The indicator of a relay is a small LED on the circuit board, but it must be seen on the front. This piece leads the light there. The front wall has a recess of 3 × 5.2 mm, 1 mm deep, and in its middle a hole of 2.6 mm through the remaining 1.2 mm. The board's face lies 17.8 mm behind the recess's floor, with the LED in line with the hole. A cover of tinted clear plastic lies flat over the front wall, so the light shows through it but nothing may stand proud. The piece goes in from the front in one push and must stay there without glue. Make it for 200,000 relays a year.

Light has to cross almost 18 mm, so a solid clear rod does the work. PC V0 is clear, tough enough for a press fit and flame-retardant. The piece is injection moulded, with polished ends.

A lens of 2.8 × 5 mm, 1 mm thick, fills the recess and ends level with the wall. It also stops the push at the right depth. The rod below is 2.4 mm thick at the lens and 16 mm long, and tapers by 0.5° so that it leaves the mould. It ends 1.8 mm above the board, which leaves room for the LED.

The rod alone would be loose in the 2.6 mm hole. Six small ribs under the lens measure almost 2.7 mm across and are crushed by 0.04 mm each. Their lower halves taper into the rod as a lead-in. Ribs give a steady grip even when the hole varies a little, which a full press fit would not.

CAD program (FreeCAD, mm):

```python
"""Light pipe. The underside of its lens lies at z = 0; the rod ends over the board's LED."""

import FreeCAD as App
import Part
from FreeCAD import Vector
from math import radians, sqrt, tan

PLAY = 0.1
DRAFT = 0.5
WALL = 1.2
ROOT_R = 0.3
LENS_W, LENS_L, LENS_T = 2.8, 5, 1
PIPE_D, PIPE_L, PIPE_RIB = 2.4, 16, 0.6
CRUSH = 0.04
HANGING = Vector(0, 0, -1)


def rounded_rectangle(x, y, z, r):
    """A wire over the spans x and y at the height z, with corners of radius r."""
    (x0, x1), (y0, y1) = x, y
    k = r * (1 - sqrt(0.5))  # from a side to the middle of a corner's arc

    def line(a, b):
        return Part.LineSegment(Vector(*a, z), Vector(*b, z)).toShape()

    def arc(a, b, c):
        return Part.Arc(Vector(*a, z), Vector(*b, z), Vector(*c, z)).toShape()

    return Part.Wire([
        line((x0 + r, y0), (x1 - r, y0)),
        arc((x1 - r, y0), (x1 - k, y0 + k), (x1, y0 + r)),
        line((x1, y0 + r), (x1, y1 - r)),
        arc((x1, y1 - r), (x1 - k, y1 - k), (x1 - r, y1)),
        line((x1 - r, y1), (x0 + r, y1)),
        arc((x0 + r, y1), (x0 + k, y1 - k), (x0, y1 - r)),
        line((x0, y1 - r), (x0, y0 + r)),
        arc((x0, y0 + r), (x0 + k, y0 + k), (x0 + r, y0)),
    ])


def drafted(x, y, z, r):
    """A block over the spans x and y at the height z[0], which tapers toward z[1]."""
    inset = abs(z[1] - z[0]) * tan(radians(DRAFT))
    root = rounded_rectangle(x, y, z[0], r)
    end = rounded_rectangle((x[0] + inset, x[1] - inset), (y[0] + inset, y[1] - inset), z[1], r - inset)
    return Part.makeLoft([root, end], True, True)


def drafted_pin(d, length):
    """A round pin that hangs from z = 0 and tapers toward its tip."""
    return Part.makeCone(d / 2, d / 2 - length * tan(radians(DRAFT)), length, Vector(0, 0, 0), HANGING)


def span(size, middle=0):
    return middle - size / 2, middle + size / 2


lens = drafted(span(LENS_W), span(LENS_L), (0, LENS_T), ROOT_R)
pin = drafted_pin(PIPE_D, PIPE_L)

# crush ribs
rib_x = (PIPE_D - PIPE_RIB) / 2 + PLAY + CRUSH
rib = Part.makeCylinder(PIPE_RIB / 2, WALL, Vector(rib_x, 0, 0), HANGING)
rib = rib.fuse(Part.makeCone(PIPE_RIB / 2, PLAY, WALL, Vector(rib_x, 0, -WALL), HANGING))
ribs = [rib.rotated(Vector(0, 0, 0), Vector(0, 0, 1), 60 * i) for i in range(6)]

pipe = pin.multiFuse([lens] + ribs).removeSplitter()

result = pipe
Part.show(result)
```
